When a lineman works a breaker's hand lever with a hook stick, two of these stops end its travel, one in each direction, so that his pull never reaches the fine release parts inside. Allow 500 N at the lever's eye, 100 mm from its shaft. A flat-sided arm on that shaft meets the stop 20 mm from the shaft's axis; the arm is 8 mm thick and runs from 1.5 to 9.5 mm outside the outer face of a 5 mm steel side plate, which must carry the stop. The yearly need is 1,200, for use in a closed box down to -40 °C.

The lever multiplies the pull by five: 500 N x 100/20 = 2.5 kN on one stop. It acts about 5 mm from the plate, so the stop sees 12.5 N m at its root.

A plain pin of 10 mm diameter takes this at about 127 MPa. A 6 mm pin would reach some 590 MPa and bend, as S355 yields at about 355.

The pin is 14.5 mm long. Five millimetres fill the plate's thickness, and 9.5 stand out, level with the arm's far side, so the arm bears across nearly its full thickness.

It fits a reamed hole, which sets the lever's end positions, and is welded on the plate's inner side, away from the arm. The 1 mm chamfer at that end leaves a groove for the weld. S355 is strong enough and still welds well. With one diameter and two chamfers, the pin is simply parted off bright bar, and is zinc plated with the plate.

The part in CadQuery (millimetres):

```python
"""Hand stop."""

import cadquery as cq

END_PLAY = 0.5
PLATE_T = 5
RIGHT_X = 398
BUSH_FLANGE = 1
STOP_D = 10
STOP_ARM_T = 8
STOP_ARM_X = RIGHT_X + PLATE_T + BUSH_FLANGE + END_PLAY + STOP_ARM_T


def bar(d, z0, z1, edge=0.5):
    """A round bar, chamfered at both ends."""
    return (
        cq.Workplane("XY", origin=(0, 0, z0))
        .circle(d / 2)
        .extrude(z1 - z0)
        .faces("<Z or >Z")
        .edges()
        .chamfer(edge)
    )


length = STOP_ARM_X - RIGHT_X - PLATE_T

result = bar(STOP_D, -PLATE_T, length, 1)
```
